- Hangs a driving camera with two lamps under the deck of a robot's scanner tower, and lets its aim be set up or down by a few degrees.
- Datum: the deck's underside, at a bolt on the centre line whose 13 mm head, 8 mm high, stands down from it.
- The deck has two 6.6 mm holes, 50 mm each side of that bolt.
- The camera's lamp housings have inner faces 176 mm apart. Each has an M6 thread on one crosswise axis, 70 mm below the deck.
- Between the housings, the camera's flat top lies 84.5 mm below the deck.
- The camera weighs 0.9 kg and sees knocks of 4 g.
- Wet, dusty air. Ten a year.

Two threads facing each other on one axis want two legs, and the deck wants a flat top, so the hanger is a U from one strip. It is 5052-H32, 4 mm thick, bent at 4 mm inner radius and painted black.

The legs' outer faces are 176 mm apart and lie against the lamp housings. Screws go in from between the legs, through 6.6 mm holes 70 mm below the deck. Slackened, they are the hinge for aiming.

The legs are 40 mm wide and end 82 mm down, 2.5 mm above the camera's top. Their corners then touch it at about 7 degrees of tilt, which is the range of aim.

A 4 g side knock is 35 N. If one leg took it all at 70 mm, that is 2.5 N m, or 23 MPa in a 40 x 4 mm section.

The top has two 6.6 mm holes for the deck, and a 15 mm hole between them that clears the bolt's head by 1 mm all round.

CAD program (CadQuery, mm):

```python
"""Camera hanger, drawn upside down: the origin is on the deck's underside at the bolt's centre, and z runs down from the deck."""

import cadquery as cq

CLEAR = {3: 3.4, 4: 4.5, 5: 5.5, 6: 6.6, 8: 9, 10: 11, 12: 12.5}
HANGER = (40, 176, 82, 4)
HANGER_BOLTS, HANGER_HOLE = [(0, -50), (0, 50)], 15  # the hole clears the head of the deck's bolt at the datum
HANGER_EYE = HANGER[2] - 12


def channel(length, width, height, sheet):
    """Sheet bent to a U that opens upward, lying along x. The inner radius is the sheet's thickness."""
    outer = (
        cq.Workplane("XY")
        .box(length, width, height, centered=(True, True, False))
        .edges("|X and <Z")
        .fillet(2 * sheet)
    )
    inner = (
        cq.Workplane("XY", origin=(0, 0, sheet))
        .box(length, width - 2 * sheet, height - sheet, centered=(True, True, False))
        .edges("|X and <Z")
        .fillet(sheet)
    )
    return outer.cut(inner)


result = (
    channel(*HANGER)
    .copyWorkplane(cq.Workplane("XY", origin=(0, 0, HANGER[2])))
    .pushPoints([(0, 0)])
    .hole(HANGER_HOLE)
    .pushPoints(HANGER_BOLTS)
    .hole(CLEAR[6])
    .copyWorkplane(cq.Workplane("XZ", origin=(0, -HANGER[1] / 2, HANGER_EYE)))
    .pushPoints([(0, 0)])
    .hole(CLEAR[6])
)
```
